- Carries fingerboard, nut and tuners of a small twelve-string plucked instrument, and roots them in its box. 400 a year.
- Datum: tail end of the box, centreline, soundboard's outer face.
- Fingerboard: 6 mm thick, glued on; 56 mm wide at 296 mm, 51 mm at 391.5 mm. The nut, 5 mm thick, follows.
- Soundboard: 2.5 mm thick, ends at 295 mm. A cross strip under it butts against the neck at 268 mm.
- Back: inner face 89 mm down at 296 mm, falling 1.5 degrees toward the tail.
- Sides: 2 mm thick, arriving at 37 degrees to the joint line, at the neck's edges near 297 mm.
- The soundhole begins at 242 mm; nothing may show in it.
- Tuners: six 6 mm rollers a side, 28 mm long, at 26 mm pitch, the first 49 mm behind the nut. Their plates, 16 x 165 mm, lie on the head's edges, each with seven 2.2 mm screws at the same pitch, the first 39.5 mm behind the nut. Tabs stand 0.5 mm behind the plates, 8.9 mm past each roller's axis and 5.25 mm either side of it.
- Strings: 90 N each, 7 mm above the soundboard's plane at the nut.

The pull is 1,080 N, about 15 mm above the middle of the shaft's wood. Mahogany 18 mm deep under the fingerboard sees 10 N/mm² in bending, so it needs no metal rod.

The blank is glued up, with the head scarfed on and the heel stacked, then routed from several sides. The heel's curve, about 40 mm in radius at the edges and 28 mm along the middle, lets a ball cutter sweep it.

The head is 20 mm thick and leans back 11 degrees. The string to the farthest roller then bends about 14 degrees over the nut; a straight head would leave under 4. Two 16 mm slots leave wood at both ends of each roller, in 6.3 mm bores. Shallow grooves in the edges clear the tabs behind the plates.

In the box, a block 27 mm long carries the soundboard, and a foot about 11 mm thick runs along the back to 242 mm, where the soundhole begins. The sides enter straight saw cuts 2.2 mm wide, which leaves room for glue.

CAD program (FreeCAD, mm):

```python
"""Neck. Head, shaft, heel and foot in one; the sides enter two saw cuts in the heel."""

import FreeCAD as App
import Part
from FreeCAD import Vector
from math import atan2, cos, degrees, pi, radians, sin, tan

SCALE = 275
TAIL_FLAT, RIM_ARCS, SHOULDER = 21, [(180, 17), (114, 93), (255, 33)], 53
DEPTH, BACK_SLOPE = 92, 1.5  # at the heel; the back falls away toward the tail. Top and back are flat, not domed
TOP_T, BACK_T, SIDE_T = 2.5, 3, 2
BINDING_T = 1.9
GLUE = 0.1
JOINT_Y, JOINT_W, NUT_W = 296, 56, 51
NECK_LAND, NECK_B, NECK_A, HEEL_A, THROAT_R, THROAT_Y, HEEL_R = 1, 17, 26, 28.5, 28, 388, 45  # the neck's back
NECK_BLOCK_Y, FOOT_Y, FOOT_T, FOOT_R = 268, 242, 10, 12
HEAD_LEAN = 11
HEAD_T = 20
HEAD_HALF = 35.5
HEAD_TAPER = 2.2
FLARE_Y, HIP_Y, EAR_Y, CROWN = 6, 20, 222, [(21.5, 223.5, 8), (9, 235, 12), (0, 229, 3.5)]
SLOT_W = 16
SLOT_IN = 16
SLOT_TO = 188
RAMP_Y = 27
RAMP_ANGLE = 52
ROLLER_DEEP, ROLLER_Y, ROLLER_PITCH, BORE_D, BORE_L = 8, 49, 26, 6.3, 28.5
RELIEF_W, RELIEF_DEEP, RELIEF_R, RELIEF_PAST = 3.4, 0.9, 10, 3.5  # room for the posts' peened tabs
NUT_Y = 391.5
NUT_T = 5
MODULE = 0.6
TEETH = 18
WORM_PITCH_D = 7
SCREW_BELOW = 9.5
PLATE_SCREW_L = 6.5
PLATE_PILOT_D = 1.5
POST_X = 5.25
ROLLERS = [ROLLER_Y + ROLLER_PITCH * n for n in range(6)]
PLATE_SCREWS = [ROLLER_Y - SCREW_BELOW + ROLLER_PITCH * n for n in range(7)]
LEAD_ANGLE = degrees(atan2(MODULE, WORM_PITCH_D))
WHEEL_PITCH_R = TEETH * MODULE / cos(radians(LEAD_ANGLE)) / 2
CENTRES = round(WHEEL_PITCH_R + WORM_PITCH_D / 2, 1)
X, Y, Z = Vector(1, 0, 0), Vector(0, 1, 0), Vector(0, 0, 1)
BACK = App.Placement(Vector(0, JOINT_Y, BACK_T - DEPTH), App.Rotation(X, BACK_SLOPE))  # the back's inner face
HEAD = App.Placement(Vector(0, NUT_Y + NUT_T, 0), App.Rotation(X, -HEAD_LEAN))
PROFILE = App.Placement(Vector(0, 0, 0), App.Rotation(Vector(1, 1, 1), 120))  # x runs along the neck, y up


def head_edge(hand):
    """The edge of the head's face on the treble (1) or bass (-1) side."""
    return App.Placement(Vector(hand * HEAD_HALF, 0, 0), App.Rotation(Z, hand * HEAD_TAPER))


def head_side(hand):
    return HEAD * head_edge(hand) * App.Placement(Vector(0, 0, -ROLLER_DEEP), App.Rotation(Y, hand * 90))


def neck_half(y):
    return (NUT_W + (JOINT_W - NUT_W) * (NUT_Y - y) / (NUT_Y - JOINT_Y)) / 2


def rim(inset):
    """Where the treble half of the box's outline ends, so far inside it."""
    x, y, way = TAIL_FLAT, inset, 0
    for radius, angle in RIM_ARCS:
        a, b = radians(way), radians(way + angle)
        x += (radius - inset) * (sin(b) - sin(a))
        y += (radius - inset) * (cos(a) - cos(b))
        way += angle
    return x + SHOULDER * cos(radians(way)), y + SHOULDER * sin(radians(way))


SHOULDER_SLOPE = 180 - sum(angle for _, angle in RIM_ARCS)
BACK_END = rim(BINDING_T)[1]
TOP_END = round(BACK_END - (JOINT_W / 2 - rim(BINDING_T)[0]) * tan(radians(SHOULDER_SLOPE)), 1)
SIDE_SLOT = App.Placement(Vector(*rim(SIDE_T / 2), 0), App.Rotation(Z, 180 - SHOULDER_SLOPE))


def rounded(placement, corners):
    """A face with an outline through corners (x, y, radius); the first one is sharp."""
    points = [placement.multVec(Vector(x, y, 0)) for x, y, _ in corners]
    edges = []
    last = points[0]
    for i in range(1, len(corners)):
        point, radius = points[i], corners[i][2]
        if radius == 0:
            edges.append(Part.LineSegment(last, point).toShape())
            last = point
            continue
        before = (points[i - 1] - point).normalize()
        after = (points[(i + 1) % len(points)] - point).normalize()
        half_angle = before.getAngle(after) / 2
        start = point + before * (radius / tan(half_angle))
        end = point + after * (radius / tan(half_angle))
        middle = point + (before + after).normalize() * (radius / sin(half_angle) - radius)
        edges.append(Part.LineSegment(last, start).toShape())
        edges.append(Part.Arc(start, middle, end).toShape())
        last = end
    edges.append(Part.LineSegment(last, points[0]).toShape())
    return Part.Face(Part.Wire(edges))


def slot(placement, start, end, width):
    """A face with round ends, centred on the y axis; start and end are the centres of the ends."""
    r = width / 2
    outline = [(-r, start), (-r, end), (0, end + r), (r, end), (r, start), (0, start - r)]
    a, b, top, c, d, bottom = [placement.multVec(Vector(x, y, 0)) for x, y in outline]
    edges = [Part.LineSegment(a, b), Part.Arc(b, top, c), Part.LineSegment(c, d), Part.Arc(d, bottom, a)]
    return Part.Face(Part.Wire([edge.toShape() for edge in edges]))


def both_ways(face, depth):
    """The face extruded so deep to either side."""
    way = face.normalAt(0, 0) * depth
    return face.translated(way * -1).extrude(way * 2)


def head_outline(start):
    edge = lambda y: HEAD_HALF - y * tan(radians(HEAD_TAPER))
    half = [(NUT_W / 2, start, 0), (NUT_W / 2, FLARE_Y, 12), (edge(HIP_Y), HIP_Y, 12), (edge(EAR_Y), EAR_Y, 1), *CROWN]
    corners = half + [(-x, y, r) for x, y, r in half[-2::-1]]
    return rounded(HEAD, corners)


def head_slot(hand, start):
    middle = HEAD * head_edge(hand) * App.Placement(Vector(-hand * SLOT_IN, 0, 0), App.Rotation())
    return slot(middle, start, SLOT_TO, SLOT_W)


def ramp_plane(hand):
    """Square to the ramp that leads the strings down into a slot."""
    return HEAD * head_edge(hand) * App.Placement(Vector(-hand * SLOT_IN, RAMP_Y, 0), App.Rotation(X, 90 - RAMP_ANGLE))


def neck_section(middle, half_width, way):
    """Half an ellipse that bulges the given way from its flat side."""
    ellipse = Part.Ellipse(middle + X * half_width, middle + way * NECK_B, middle)
    arc = Part.ArcOfEllipse(ellipse, 0, pi).toShape()
    flat = Part.LineSegment(middle - X * half_width, middle + X * half_width).toShape()
    return Part.Wire([arc, flat])


tip = HEAD.multVec(Vector(0, CROWN[1][1], 0))
under = -2 * DEPTH
throat = neck_section(Vector(0, THROAT_Y, -NECK_LAND), NECK_A, Vector(0, 0, -1))
root = neck_section(Vector(0, JOINT_Y + HEEL_R, -NECK_LAND), HEEL_A, Vector(0, 0, -1))
heel = neck_section(Vector(0, JOINT_Y, -NECK_LAND - HEEL_R), HEEL_A, Y)

half = [(neck_half(FOOT_Y), FOOT_Y), (NUT_W / 2, NUT_Y), (NUT_W / 2, NUT_Y + NUT_T)]
points = [Vector(x, y, 0) for x, y in half + [(-x, y) for x, y in half[::-1]]]
plan = Part.Face(Part.makePolygon(points + points[:1])).extrude(Vector(0, 0, under))
plan = plan.fuse(both_ways(head_outline(-NUT_T / 2), 2 * HEAD_T)).removeSplitter()

foot = FOOT_T + BACK_T - DEPTH
corners = [(FOOT_Y, foot, 0), (NECK_BLOCK_Y, foot, FOOT_R), (NECK_BLOCK_Y, -TOP_T, 0), (TOP_END, -TOP_T, 0), (TOP_END, 0, 0),
           (NUT_Y + NUT_T, 0, 0), (tip.y, tip.z, 0), (tip.y, under, 0), (THROAT_Y + THROAT_R, under, 0),
           (THROAT_Y + THROAT_R, -NECK_LAND, THROAT_R), (JOINT_Y, -NECK_LAND, HEEL_R), (JOINT_Y, under, 0), (FOOT_Y, under, 0)]
neck = both_ways(rounded(PROFILE, corners), HEAD_HALF)
neck = neck.fuse(Part.Face(throat).revolve(Vector(0, THROAT_Y, -NECK_LAND - THROAT_R), Vector(-1, 0, 0), 90))
neck = neck.fuse(Part.makeLoft([throat, root], True))
neck = neck.fuse(Part.Face(root).revolve(Vector(0, JOINT_Y + HEEL_R, -NECK_LAND - HEEL_R), X, 90))
neck = neck.fuse(Part.Face(heel).extrude(Vector(0, 0, -DEPTH)))
neck = neck.removeSplitter().common(plan)

below = Part.makeBox(4 * HEAD_HALF, 5 * SCALE, 2 * DEPTH, Vector(-2 * HEAD_HALF, -2.5 * SCALE, -2 * DEPTH))
below.Placement = BACK
neck = neck.cut(below)
head_back = Part.makeBox(4 * HEAD_HALF, SCALE, DEPTH, Vector(-2 * HEAD_HALF, 0, -DEPTH))
head_back.Placement = HEAD * App.Placement(Vector(0, -NUT_T, -HEAD_T), App.Rotation())
neck = neck.cut(head_back)

slot_half = SIDE_T / 2 + GLUE
outline = [(-SHOULDER, -slot_half), (0, -slot_half), (0, slot_half), (-SHOULDER, slot_half), (-SHOULDER, -slot_half)]
points = [SIDE_SLOT.multVec(Vector(x, y, -1.5 * DEPTH)) for x, y in outline]
for hand in (1, -1):
    side_slot = Part.Face(Part.makePolygon([Vector(hand * p.x, p.y, p.z) for p in points]))
    neck = neck.cut(side_slot.extrude(Vector(0, 0, 3 * DEPTH)))

outline = [(0, 0), (BORE_D / 2, 0), (BORE_D / 2, -BORE_L), (0, -BORE_L - 0.3 * BORE_D), (0, 0)]
bore = Part.Face(Part.makePolygon([Vector(x, 0, z) for x, z in outline])).revolve(Vector(0, 0, 0), Z, 360)
for hand in (1, -1):
    neck = neck.cut(both_ways(head_slot(hand, ROLLER_Y), 2 * HEAD_T))
    ramp = slot(ramp_plane(hand), 0, 2 * SLOT_W, SLOT_W)
    neck = neck.cut(both_ways(ramp, 2 * HEAD_T))
    side = head_side(hand)
    for x in (-POST_X, POST_X):
        relief = slot(
            side * App.Placement(Vector(x, 0, RELIEF_R - RELIEF_DEEP), App.Rotation(Y, -90)),
            ROLLERS[0] + CENTRES - RELIEF_PAST,
            ROLLERS[-1] + CENTRES + RELIEF_PAST,
            2 * RELIEF_R,
        )
        neck = neck.cut(both_ways(relief, RELIEF_W / 2))
    for y in ROLLERS:
        bore.Placement = side * App.Placement(Vector(0, y, 0), App.Rotation())
        neck = neck.cut(bore)
    inward = side.Rotation.multVec(Vector(0, 0, -1))
    for y in PLATE_SCREWS:
        pilot = Part.makeCylinder(PLATE_PILOT_D / 2, PLATE_SCREW_L - 0.5, side.multVec(Vector(0, y, 0)), inward)
        neck = neck.cut(pilot)

result = neck.removeSplitter()
Part.show(result)
```
